Two small radars go under the front of a drone's tank: one looks straight ahead, the other straight down. They need a common bracket, 300 a year.

The tank's floor slopes at 45° there, facing forward and down. Two fittings stand 8 mm proud of it, 18 mm across and 48 mm apart from side to side, each with an M4 thread. Take the point midway between their faces as datum. The floor carries on down and back at the same slope, and the bracket mustn't touch it.

Each radar is 62 mm wide, 50 mm high and 16 mm deep, weighs 70 g, and fixes through 3 mm ears with two M3 x 6 screws 72 mm apart. There's no reaching behind for nuts once it is mounted. Neither radar may stand in the other's view. Allow 10 g on landing, 14 N in all, plus spray and mud.

Three faces at fixed angles, lightly loaded, call for bent sheet: 3 mm 5052-H32, which bends well, cut by laser, folded twice and anodised.

The top flange leans at 45° to lie on the fittings, with two 4.5 mm holes 48 mm apart. From it a leg hangs upright for the forward radar, and a foot turns back at 90° under the slope for the downward one. The foot's top stays about 13 mm clear of the tank's floor, measured square to it.

The leg is 62 mm high and the foot 56 mm long, so a 50 mm radar fits on each. Both sit 30 mm from the outer corner, which keeps each out of the other's view. The bracket is 84 mm wide, 6 mm past the radars' screws. Those are M3 threads tapped in the sheet; an M3 x 6 passes the 3 mm ear and fills the 3 mm of metal, so no nuts are needed.

The model, in FreeCAD:

```python
"""Radar bracket. Y points back and Z up. The leg's front face lies on y = 0 and the foot's underside on z = 0; the datum between the fittings' faces is at (0, -13.26, 79.51)."""

import math
import FreeCAD as App
import Part
from FreeCAD import Vector

CLEAR = {3: 3.4, 4: 4.5, 6: 6.6}  # clearance holes
PLATE_T = 3
RADAR_SCREW_X = 36
RADAR_BRACKET_W = 84
RADAR_FLANGE = 36
RADAR_DROP = 62
RADAR_FOOT = 56
RADAR_BEND = 4
RADAR_FLANGE_HOLES = 23
RADAR_BRACKET_SCREWS = [(-24, 0), (24, 0)]


def outline(corners, x):
    """A polygon of (y, z) corners at x; a third number at a corner is its radius."""
    points = [Vector(x, corner[0], corner[1]) for corner in corners]
    bends = []
    for i, corner in enumerate(corners):
        point = points[i]
        if len(corner) > 2:
            radius = corner[2]
            back = (points[i - 1] - point).normalize()
            ahead = (points[(i + 1) % len(points)] - point).normalize()
            half = back.getAngle(ahead) / 2
            reach = radius / math.tan(half)
            middle = point + (back + ahead).normalize() * (radius / math.sin(half) - radius)
            bends.append((point + back * reach, middle, point + ahead * reach))
        else:
            bends.append((point,))
    edges = []
    for i, bend in enumerate(bends):
        edges.append(Part.LineSegment(bends[i - 1][-1], bend[0]).toShape())
        if len(bend) > 1:
            edges.append(Part.Arc(*bend).toShape())
    return Part.Face(Part.Wire(edges))


def drills(face, spots, radius):
    """Cylinders centred on the spots of a face, along its normal."""
    length = 3 * PLATE_T
    return [Part.makeCylinder(radius, length, Vector(x, y, -length / 2)).transformed(face.toMatrix())
            for x, y in spots]


RADAR_KNEE = PLATE_T * math.tan(math.pi / 8)
RADAR_FLANGE_FACE = (App.Placement(Vector(0, PLATE_T, RADAR_DROP + RADAR_KNEE), App.Rotation(Vector(1, 0, 0), 135))
                     * App.Placement(Vector(0, RADAR_FLANGE_HOLES, 0), App.Rotation()))  # on the face toward the tank, z away from it
FRONT_RADAR = App.Placement(Vector(0, 0, RADAR_DROP / 2 - 1), App.Rotation(Vector(1, 0, 0), 90))
DOWN_RADAR = App.Placement(Vector(0, RADAR_FOOT / 2 + 2, 0), App.Rotation(Vector(1, 0, 0), 180))
RADAR_SCREWS = [(-RADAR_SCREW_X, 0), (RADAR_SCREW_X, 0)]

run, across = RADAR_FLANGE / math.sqrt(2), PLATE_T / math.sqrt(2)
profile = outline([(0, 0, RADAR_BEND + PLATE_T), (RADAR_FOOT, 0), (RADAR_FOOT, PLATE_T), (PLATE_T, PLATE_T, RADAR_BEND), (PLATE_T, RADAR_DROP + RADAR_KNEE, RADAR_BEND + PLATE_T),
                   (across - run, RADAR_DROP + run + across), (-run, RADAR_DROP + run), (0, RADAR_DROP, RADAR_BEND)], -RADAR_BRACKET_W / 2)
bracket = profile.extrude(Vector(RADAR_BRACKET_W, 0, 0))
bracket = bracket.cut(drills(RADAR_FLANGE_FACE, RADAR_BRACKET_SCREWS, CLEAR[4] / 2))
bracket = bracket.cut(drills(FRONT_RADAR, RADAR_SCREWS, 1.5) + drills(DOWN_RADAR, RADAR_SCREWS, 1.5))

result = bracket
Part.show(result)
```
